- This shaft joins two outside links through a pivot of a prosthetic knee and turns with them.
- Datum: the knee's mid-plane, y = 0.
- Two dry composite bushes, 10 mm bore, each from y = 9.5 to 18.5 on its side.
- Each link has a 10 mm socket from y = 18.55 to 22.85, and is held by an M6 × 16 countersunk screw from its outer face at 26.55.
- The links must be clamped hard while the pivot keeps 0.05 mm of end play per side.
- Worst load: 12 kN across the shaft, 6 kN per link.
- Turns up to about 85 degrees in its bushes at every stride, without grease, in rain and dust.
- 1,200 a year, two per knee.

Most of the form follows from the bushes and sockets; strength and the threads decide the rest. The axle is turned from stainless 420, toughened to 33 HRC and ground to 9.98 mm for the bushes. Full hardness would make the threaded ends brittle.

It is 45.7 mm long, so both ends bottom in the link sockets. The screws then clamp the links against the axle and not against the bushes, which preserves the end play.

A 5 mm hole runs right through, with M6 threads 14 mm deep from each end. The screw reaches 12.3 mm in. The worst section is at the middle of each bush: 6 kN × 6.7 mm = 40 N m on a 9.98 mm shaft with a 6 mm thread gives about 470 MPa, against a yield of about 800 MPa. Chamfers of 0.3 mm lead it through the bushes.

CAD program (FreeCAD, mm):

```python
"""Front axle, drawn along z: z here is the knee's y, and z = 0 its mid-plane."""

import FreeCAD as App
import Part
from FreeCAD import Vector

HALF_W = 20  # half the width of the knee part that holds the bushes
LEAD_IN = 0.3
BUSH_BORE = 10
BUSH_WALL = 1
JOURNAL_D, END_PLAY = BUSH_BORE - 0.02, 0.05  # f7; the bushes' flanges take the side thrust
RECESS_DEPTH = 2.5
LINK_BOSS_L = 2
AXLE_SOCKET = 4.3
AXLE_TAP_L = 14
LINK_SCREW_D = 6
COARSE = {4: 0.7, 6: 1, 10: 1.5}  # thread pitches


def tap_drill(d):
    return d - COARSE[d]


RECESS_Y = HALF_W - RECESS_DEPTH
LINK_Y = RECESS_Y + BUSH_WALL + END_PLAY + LINK_BOSS_L
AXLE_L = 2 * (LINK_Y - LINK_BOSS_L + AXLE_SOCKET)

axle = Part.makeCylinder(JOURNAL_D / 2, AXLE_L, Vector(0, 0, -AXLE_L / 2))
axle = axle.makeChamfer(LEAD_IN, [e for e in axle.Edges if isinstance(e.Curve, Part.Circle)])
axle = axle.cut(Part.makeCylinder(tap_drill(LINK_SCREW_D) / 2, AXLE_L + 2, Vector(0, 0, -AXLE_L / 2 - 1)))
for side in (1, -1):
    start = Vector(0, 0, side * (AXLE_L / 2 + 1))
    axle = axle.cut(Part.makeCylinder(LINK_SCREW_D / 2, AXLE_TAP_L + 1, start, Vector(0, 0, -side)))

result = axle
Part.show(result)
```
